A motor and screw raise and lower the cutter of a robot mower. Your part closes the top of that lift. Zero: the lift screw's axis, at the top of the two posts that carry your part; X forward, Y left, Z up.

- Posts: 3.5 mm screws at (−2, ±47).
- Two 8 mm guide rails at (14, ±34), which end at Z7 and must be held there.
- Lift screw: 6 mm journal; its thread ends at Z−0.4, its gear starts at Z5.9.
- Gear motor: 25 mm across, hangs below at (−27, 0); 7 mm pilot, 2.5 high; M3 screws at Y±8.5; its pinion starts at Z4.
- Sensor board: underside at Z10, 2.9 mm screws at (47, 26.5) and (47, 47.5).
- The carriage rises to Z−1 at the rails. A moving cable needs the room beyond X50 where Y is under 10.

If the cutter is lowered onto a stone, the screw pushes up with 120 N. The room is dry. 20,000 a year.

Gear distance and rail spacing should come from one piece, so a single moulding carries all of them. In PA6-GF30 a plain 3 mm plate is strong enough. With 120 N in the middle of the 94 mm between its screws, the moment is 2,820 N mm. At the screw's axis about 52 mm of width is left beside the holes: 2,820 / (52 x 3² / 6) = 36 MPa, at stall only.

It is not stiff enough alone. At 6,000 MPa, this nylon's modulus once it has taken up moisture from the air, it bows by 120 x 94³ / (48 x 6,000 x 52 x 3³ / 12) = 3 mm. That tilts the round rail socket by 5°, on a rail that has play for about 2°. So a rib runs along its underside at X−8, 2 mm thick and 10 mm deep, from post to post. With its draft it raises the section's second moment from 117 to 960 mm⁴, which cuts the bow to 0.4 mm and the socket's tilt to 0.6°, well within the rail's play. The rib's lower edge then carries 2,820 x 10.8 / 960 = 32 MPa. It clears the motor by 5.5 mm and the raised carriage by 4 mm.

The rails end in blind sockets, which trap them without clips. One socket is round, 8.15 mm; the other is 0.8 mm longer sideways, so small errors in spacing don't bind the carriage. A short boss lengthens the journal's bearing to 5.4 mm and ends just under the gear.

Two ribs stiffen the narrow end that holds the motor. An arm on the left reaches the sensor's two bosses, while the right side ends at X24 and leaves the cable free. The sockets are cored from below, so the mould has no slides.

CAD program (CadQuery, mm):

```python
"""Bridge, drawn in the mower's own frame: the brief's zero lies at (138, 0, 184) here."""

import math
import cadquery as cq

DRAFT = 1
MID = (3.5, 13, 2.8, 3.9, 7)
SMALL = (2.9, 9.5, 2.3, 3.2, 6)
PILOT, CLEAR, BOSS = 2, 3, 4


def both(*places):
    """Each place and its mirror image on the right side."""
    return [(x, side * y) for x, y in places for side in (1, -1)]


def lean(height, angle=DRAFT):
    return abs(height) * math.tan(math.radians(angle))


def pins(places, d, z0, z1, draft=DRAFT):
    """Round posts or holes, d across at z0, narrowing toward z1 by the draft."""
    way = cq.Vector(0, 0, math.copysign(1, z1 - z0))
    cone = cq.Solid.makeCone(d / 2, d / 2 - lean(z1 - z0, draft), abs(z1 - z0), cq.Vector(0, 0, z0), way)
    return cq.Workplane("XY").pushPoints(places).eachpoint(lambda loc: cone.moved(loc))


def rib(a, b, thick, z0, z1):
    """A straight rib from a to b in plan, rooted at z0."""
    length, height, slim = math.dist(a, b), abs(z1 - z0), 2 * lean(z1 - z0, 0.6)
    root = cq.Plane(
        origin=((a[0] + b[0]) / 2, (a[1] + b[1]) / 2, z0),
        xDir=(b[0] - a[0], b[1] - a[1], 0),
        normal=(0, 0, math.copysign(1, z1 - z0)),
    )
    return (
        cq.Workplane(root)
        .rect(length, thick)
        .workplane(offset=height)
        .rect(length - slim, thick - slim)
        .loft(ruled=True)
    )


RAILS = both((152, 34))
RAIL = (8, 85)
RAIL_Z = 106
RAIL_PLAY, RAIL_FLOAT = 0.15, 0.8  # the right rail floats sideways, so that the carriage can't bind
SCREW_AT = (138, 0)
JOURNAL = 6
MODULE = 1
PINION_TEETH = 18
GEAR_TEETH = 36
GEAR_Z = 189.9
LIFT_MOTOR_AT = (SCREW_AT[0] - MODULE * (PINION_TEETH + GEAR_TEETH) / 2, 0)
LIFT_MOTOR_SCREWS = both((LIFT_MOTOR_AT[0], 8.5))
BRIDGE_SCREWS, BRIDGE_Z, BRIDGE_THICK = both((136, 47)), 184, 3
BRIDGE_PLAN = [(96, -15, 8), (129, -54, 10), (162, -54, 14), (162, 21, 5), (192, 21, 6), (192, 54, 6), (129, 54, 10), (96, 15, 8)]  # x, y and the corner's radius
HOME_MAGNET = (185, 37)
HOME_BOARD_Z = 194
SENSOR_SCREW_X = 10.5


def home_screws():
    return [(HOME_MAGNET[0], HOME_MAGNET[1] + way * SENSOR_SCREW_X) for way in (1, -1)]


def make_bridge():
    top = BRIDGE_Z + BRIDGE_THICK
    bridge = (
        cq.Workplane("XY", origin=(0, 0, BRIDGE_Z))
        .polyline([(x, y) for x, y, _ in BRIDGE_PLAN])
        .close()
        .extrude(BRIDGE_THICK)
    )
    for x, y, radius in BRIDGE_PLAN:
        corner = cq.NearestToPointSelector((x, y, BRIDGE_Z + BRIDGE_THICK / 2))
        bridge = bridge.edges(corner).fillet(radius)

    bridge = (
        bridge
        .union(pins(RAILS, RAIL[0] + 5, top, RAIL_Z + RAIL[1] + 2.7))
        .union(pins([SCREW_AT], JOURNAL + 5, top, GEAR_Z - 0.5))
        .union(pins(home_screws(), SMALL[BOSS] + 0.2, top, HOME_BOARD_Z))
    )
    for side in (1, -1):
        bridge = bridge.union(rib((99, side * 13), (129, side * 48), 2, top - 1, top + 5))
    bridge = bridge.union(rib((130, -47), (130, 47), 2, BRIDGE_Z + 1, BRIDGE_Z - 10))  # between motor and lift screw; it keeps the plate from bowing under the screw's thrust

    # rail seats, each with a lead-in
    (left, right), d = RAILS, RAIL[0] + RAIL_PLAY
    seat_depth = RAIL_Z + RAIL[1] + 0.4 - BRIDGE_Z
    bridge = (
        bridge
        .pushPoints([left]).circle(d / 2).cutBlind(seat_depth)
        .pushPoints([right]).slot2D(d + RAIL_FLOAT, d, 90).cutBlind(seat_depth)
        .cut(pins(RAILS, RAIL[0] + 1.8, BRIDGE_Z, BRIDGE_Z + 1, 45))
    )

    # lift screw, motor and bridge screws
    bridge = (
        bridge
        .pushPoints([SCREW_AT]).circle((JOURNAL + 0.25) / 2).cutBlind(GEAR_Z - BRIDGE_Z)
        .pushPoints([LIFT_MOTOR_AT]).circle(7.2 / 2).cutBlind(BRIDGE_THICK)
        .pushPoints(LIFT_MOTOR_SCREWS).circle(3.3 / 2).cutBlind(BRIDGE_THICK)
        .pushPoints(BRIDGE_SCREWS).circle(MID[CLEAR] / 2).cutBlind(BRIDGE_THICK)
    )

    # cored holes for thread-forming screws, each with a lead-in
    return (
        bridge
        .cut(pins(home_screws(), SMALL[PILOT] + 0.1, HOME_BOARD_Z, HOME_BOARD_Z - 8.5, 0.5))
        .cut(pins(home_screws(), SMALL[0] + 0.2, HOME_BOARD_Z, HOME_BOARD_Z - 0.7, 45))
    )


result = make_bridge()
```
